Please close the front of the robot's column between its deck and the white cover above. The cover's shape must carry on downward without a step.

Datum: the column's middle, at the top plate's upper face. The cover starts 557 mm up. Its front is flat to 84 mm either side, then turns back by 16 degrees to a corner at 152 mm. The equipment box's front edge begins at 154 mm. Two stays stand behind, with their faces 2 mm inside that outline. Each has an M4 thread in either slanted face, 52 mm from the crease, at 18 and 542 mm up. A black trim panel, 104 × 481 mm, is glued to the flat. It comes off for service. A knee may push the middle with 200 N. 40 a year.

The stays sit 2 mm inside the outline, so 2 mm sheet comes out flush. I choose 5052-H32 aluminium because it folds without cracking and takes the same white coating as its neighbours. It is laser-cut and creased twice.

Those two creases are what make it work. The slanted sides stand back almost 19 mm and turn the sheet into a shallow channel of about 21,000 mm⁴. Pushed with 200 N midway between the stays, 524 mm apart, the channel as a whole gives 0.4 mm. The flat, 168 mm wide between its creases, bends in by another 1.8 mm under the knee, not counting the trim panel's help. So the middle gives some 2 mm, and springs back. A flat sheet of the same width would give some 40 mm.

The inside bend radius is 3 mm. Each side is 68 mm long and ends short of the box's edge, so the piece lifts straight off forward. Height is 556 mm, which leaves 0.5 mm at top and bottom. Four 4.5 mm holes in the slanted sides take the screws, and the flat stays free for the trim panel.

The model, in OpenSCAD:

```openscad
// Column fascia. x is measured from the column's middle, y from the robot's middle (the column's front is at -320), and z from the floor (the top plate's upper face is at 308).

$fn = 96;
eps = 0.01;

CLEAR_4 = 4.5;
TOP_Z = 298;
TOP_T = 10;
DECK_Z = TOP_Z + TOP_T;
BOX_T = 2;
COLUMN_FRONT = -320;
COLUMN_FLAT = 84;
COLUMN_CORNER = [152, -300.5];
COLUMN_LOW = 865;
STAY_Z = [326, 850];
FASCIA_SCREW = 52;
FASCIA_W = 68;    // each facet's width, from its crease
BEND_R = 3;       // inside radius
BEND_STEPS = 8;

FACET = atan2(COLUMN_CORNER.y - COLUMN_FRONT, COLUMN_CORNER.x - COLUMN_FLAT);

// A point on the column's right front facet, along from its crease and inset from its face.
function on_facet(along, inset) =
    let (a = along == 0 ? inset * tan(FACET / 2) : along)
    [COLUMN_FLAT + a * cos(FACET) - inset * sin(FACET),
     COLUMN_FRONT + a * sin(FACET) + inset * cos(FACET)];

function reverse(points) = [for (i = [len(points) - 1 : -1 : 0]) points[i]];

// The right half of a face of the sheet, from the start of its bend to its end.
function half_face(inset) =
    let (centre = on_facet(0, BOX_T + BEND_R), r = BOX_T + BEND_R - inset)
    [for (i = [0 : BEND_STEPS])
         let (a = FACET * i / BEND_STEPS) centre + r * [sin(a), -cos(a)],
     on_facet(FASCIA_W, inset)];

// A whole face of the sheet, from left to right.
function face(inset) =
    let (right = half_face(inset))
    concat(reverse([for (p = right) [-p.x, p.y]]), right);

module fascia_screws(d, depth) {
    at = on_facet(FASCIA_SCREW, 0);
    for (side = [-1, 1], z = STAY_Z)
        translate([side * at.x, at.y, z])
            rotate([90, 0, side * FACET])
                translate([0, 0, -depth - eps])
                    cylinder(d = d, h = depth + 2 * eps);
}

module fascia() {
    difference() {
        translate([0, 0, DECK_Z + 0.5])
            linear_extrude(height = COLUMN_LOW - DECK_Z - 1)
                polygon(concat(face(0), reverse(face(BOX_T))));
        fascia_screws(CLEAR_4, BOX_T);
    }
}

fascia();
```
